Spray tank for a drone: 20 litres of pesticide or fertiliser, resting on two cradles above the frame's beams.

Datum: midway between the cradles' sockets, on their top face. x right, y forward, z up.

- Sockets for locating cones at x = ±165, 28 mm wide. The cradles support y = −130 to 60, and their tops rise 1 in 50 both ways from y = 0.
- Snap hooks, about 15 mm wide at the catch, hold 47.5 mm up, between x = 199 and 205 on both sides.
- Beams: inner faces at x = ±163, z = −42 to −102.
- Battery behind y = −151; nose cover ahead of y = 120.
- Outlet: a 32 mm hole facing aft at x = 0, y = −65, z = −328. Under 1 litre may stay below it.
- M4 fixings on the same aft wall, at (x, z): (±118, −263), (±36, −135), (−88, −57), (−88, −141), (−40, −280), (−116, −210).
- Filler: 124 mm neck, 28 mm high, 6 mm thread pitch.
- Full thrust more than doubles the liquid's weight.
- 20,000 a year.

A closed vessel for farm chemicals in this number is blown in HDPE, with a wall of about 2 mm.

The shape has two storeys. Broad shoulders, 396 mm wide, lie on the cradles and hold about half of the volume. A sump 282 mm wide hangs between the beams with 22 mm to spare each side. Together they hold some 27 litres to the brim. The sump's floor slopes in from the front and both sides, so the liquid gathers at the aft outlet.

A blown cone under each shoulder locates the tank, and a lug on each side takes the hook. The mould parts at y = 0, where the body is widest, and the faces fall away slightly from there.

Thin HDPE holds no M4 thread, so the aft wall has eight pockets, 12 mm wide, for spin-welded M4 inserts. Two slanting creases stiffen that wall. The neck's thread is blown, one and a half turns with ends that fade out. Only the outlet is drilled.

The model, in CadQuery:

```python
"""Tank. The numbers are in the drone's coordinates, where the brief's datum lies at (0, 75, 665)."""

import math
import cadquery as cq

TANK_Y, TANK_WALL, TANK_R, TANK_BACK, TANK_SEAT = 75, 2, 12, 10, 665
TANK_UPPER = [((0, -1, 0), (0, -70, 0)), ((0, 1, 0), (0, 190, 0)), ((1, -0.02, 0), (198, TANK_Y, 0)), ((1, -1, 0), (174, -70, 0)), ((1, 0.55, 0), (198, TANK_Y + 3, 0)),
              ((0, -0.02, 1), (0, TANK_Y, 826)), ((0, 0.02, 1), (0, TANK_Y, 826)), ((0, -1, 1.2), (0, -70, 795)), ((1, -0.04, 1.2), (198, TANK_Y, 793)),
              ((0, 1, 1.2), (0, 190, 793)), ((0, -0.02, -1), (0, TANK_Y, TANK_SEAT)), ((0, 0.02, -1), (0, TANK_Y, TANK_SEAT))]
TANK_LOWER = [((0, -1, 0), (0, TANK_BACK, 0)), ((0, 1, 0), (0, 160, 0)), ((1, -0.02, 0), (141, TANK_Y, 0)), ((1, 0.1, 0), (141, TANK_Y, 0)), ((0, 0, 1), (0, 0, 720)),
              ((0, 1, -1), (0, TANK_Y + 5, 304)), ((0.5, -0.02, -1), (141, TANK_Y, 356)), ((0, -0.02, -1), (0, TANK_Y, 304))]
TANK_RECESS = [(56, -72), (44, -60)]  # finger room at the battery
TANK_STEP = [(145, 2), (115, -3)]  # in the upper rear bevel: half width, depth
TANK_CREASE = ((73, 452), 12, 45)  # stiffens the sump's rear wall: middle, lean, half length
NECK_AT, NECK_TILT, NECK_D, NECK_H, NECK_PITCH = (-106, TANK_Y, 826), 7, 124, 28, 6
NECK_THREAD_Z, NECK_THREAD_H, NECK_FLANK, NECK_TURN, NECK_RUN_OUT = 15.5, 1.6, 1.25, 540, 30  # blown; the flank rises this much a mm of depth
CONE_AT, CONE_D, CONE_H, CONE_TAPER = (165, TANK_Y), 27, 10, 15  # a cone under each shoulder locates the tank
TANK_LUG = (205, 712)
PUMP_Z = 337
SUMP_HOLE = 32
STRAP_X, STRAP_Z = 118, 402
METER_Z = 530
METER_EAR = 36
CONTROLLER_AT, CONTROLLER_EAR = (-88, 566), 42
SENSOR_AT = (-40, 385)
CLEAT_AT = (-116, 455)
INSERT_D, INSERT_L, INSERT_R = 12, 7, 4  # spin-welded into blown pockets
SIDES = (1, -1)


def slope(degrees):
    return math.tan(math.radians(degrees))


def both(points):
    """The points and their mirror images across x = 0."""
    return [(side * p[0], *p[1:]) for p in points for side in SIDES]


def whole(half):
    """A closed outline from its right half."""
    return [*half, *[(-x, y) for x, y in reversed(half)]]


def faceted(facets, radius, inset=0):
    """A convex body, symmetric in x, bounded by facets (normal, point), with all edges rounded. inset gives the room inside a wall."""
    core = cq.Workplane("XY").box(3000, 3000, 3000)
    for normal, point in facets:
        for side in SIDES if normal[0] else (1,):
            way = cq.Vector(side * normal[0], *normal[1:]).normalized()
            at = cq.Vector(side * point[0], *point[1:]) - way * radius
            core = core.cut(cq.Solid.makeCylinder(6000, 6000, at, way))
    shells = core.solids().shell(radius - inset).shells().vals()
    outer = max(shells, key=lambda shell: shell.Area())
    return cq.Workplane(obj=cq.Solid.makeSolid(outer))


def join(body, tool, r):
    """The body with the tool added, and the edges where they meet rounded."""
    old = cq.Compound.makeCompound(body.edges().vals() + tool.edges().vals())
    return (
        body.union(tool)
        .edges()
        .filter(lambda e: cq.Vertex.makeVertex(*e.positionAt(0.5).toTuple()).distance(old) > 0.001)
        .fillet(r)
    )


NECK = cq.Location(NECK_AT, (0, 1, 0), -NECK_TILT)
INSERTS = [*both([(STRAP_X, STRAP_Z), (METER_EAR, METER_Z)]), *[(CONTROLLER_AT[0], CONTROLLER_AT[1] + s * CONTROLLER_EAR) for s in SIDES], SENSOR_AT, CLEAT_AT]
LUG_TOP = (TANK_LUG[0], TANK_Y, TANK_LUG[1])
TANK_LUGS = [((1, 0, 0), LUG_TOP), ((0, 0, 1), LUG_TOP), ((1, 0, -0.6), (*LUG_TOP[:2], LUG_TOP[2] - 8)), ((0, 0, -1), (0, 0, LUG_TOP[2] - 38)),
             *[((0, side, 0), (0, TANK_Y + side * 14, 0)) for side in SIDES]]


def neck_thread(inset):
    """The ridge runs out into the neck at both ends. The wall follows it, so that it shows inside as a groove."""
    crest, root = NECK_D / 2 + NECK_THREAD_H - 1.4 * inset, NECK_D / 2 - inset - 0.3
    half, ridges = (crest - root) * NECK_FLANK, []

    def section(turn):
        sunk = (crest - root) * max(0, 1 - min(turn, NECK_TURN - turn) / NECK_RUN_OUT)
        z = NECK_THREAD_Z + NECK_PITCH * turn / 360
        points = [(root - sunk, z - half), (crest - sunk, z), (root - sunk, z + half)]
        wire = cq.Wire.makePolygon([cq.Vector(x, 0, h) for x, h in points], close=True)
        return wire.moved(cq.Location((0, 0, 0), (0, 0, 1), turn))

    ends = [0, *range(NECK_RUN_OUT, NECK_TURN, 120), NECK_TURN]
    for start, stop in zip(ends, ends[1:]):
        ridge = cq.Solid.makeLoft([section(start + (stop - start) * k / 10) for k in range(11)])
        ridges.append(ridge.moved(NECK))
    return cq.Workplane("XY").newObject(ridges)


def tank_body(inset=0):
    body = faceted(TANK_UPPER, TANK_R, inset)
    recess = whole([(x + 0.41 * inset, y + inset) for x, y in TANK_RECESS])
    body = body.cut(cq.Workplane("XY").workplane(offset=600).polyline(recess).close().extrude(300))

    normal, at = TANK_UPPER[7]
    bevel = cq.Plane(origin=at, xDir=(-1, 0, 0), normal=cq.Vector(*normal).cross(cq.Vector(1, 0, 0)))
    step = whole([(x + 0.08 * inset, y - inset) for x, y in TANK_STEP])
    body = body.cut(cq.Workplane(bevel).workplane(offset=-40).polyline(step).close().extrude(110))

    body = join(body, faceted(TANK_LOWER, TANK_R, inset), 5 + inset)

    (x, z), lean, reach = TANK_CREASE
    for side in SIDES:
        crease = (
            cq.Workplane("ZX", origin=(side * x, TANK_BACK + inset, z))
            .transformed(rotate=(0, 0, side * lean))
            .rect(2 * reach, 18)
            .extrude(2, taper=74)
        )
        body = body.cut(crease)

    body = join(body, faceted(TANK_LUGS, 4.5, inset), 1 + inset)

    neck = (
        cq.Workplane(cq.Plane(NECK * cq.Location((0, 0, 0), (0, 0, 1), 100)))
        .workplane(offset=-30)
        .circle(NECK_D / 2 - inset)
        .extrude(30 + NECK_H + inset)
    )
    body = join(body, neck, 5 + inset)
    body = body.union(neck_thread(inset))

    high = 4 + CONE_H - inset
    wide = CONE_D / 2 + 4 * slope(CONE_TAPER) - inset
    foot = cq.Vector(*CONE_AT, TANK_SEAT - CONE_H + inset)
    cone = (
        cq.Workplane(obj=cq.Solid.makeCone(wide - high * slope(CONE_TAPER), wide, high, foot))
        .edges("<Z")
        .fillet(6 - inset)
    )
    body = join(body, cone.union(cone.translate((-2 * CONE_AT[0], 0, 0))), 0.5 + inset)

    for x, z in INSERTS:
        pocket = (
            cq.Workplane("XZ", origin=(x, TANK_BACK - 1, z))
            .circle(INSERT_D / 2 + inset)
            .extrude(-(1 + INSERT_L + inset))
            .edges(">Y")
            .fillet(INSERT_R + inset)
        )
        body = body.cut(pocket)
    return body


def make_tank():
    """Drawn along its neck: the origin is the middle of the neck's foot, at (-106, 0, 161) from the brief's datum, and z leans 7 degrees to the left."""
    sump_hole = (
        cq.Workplane("XZ", origin=(0, TANK_BACK, PUMP_Z))
        .circle(SUMP_HOLE / 2)
        .extrude(-(TANK_WALL + 1))
    )
    return (
        tank_body()
        .cut(tank_body(TANK_WALL))
        .cut(sump_hole)
        .translate(tuple(-c for c in NECK_AT))
        .rotate((0, 0, 0), (0, 1, 0), NECK_TILT)
    )


result = make_tank()
```
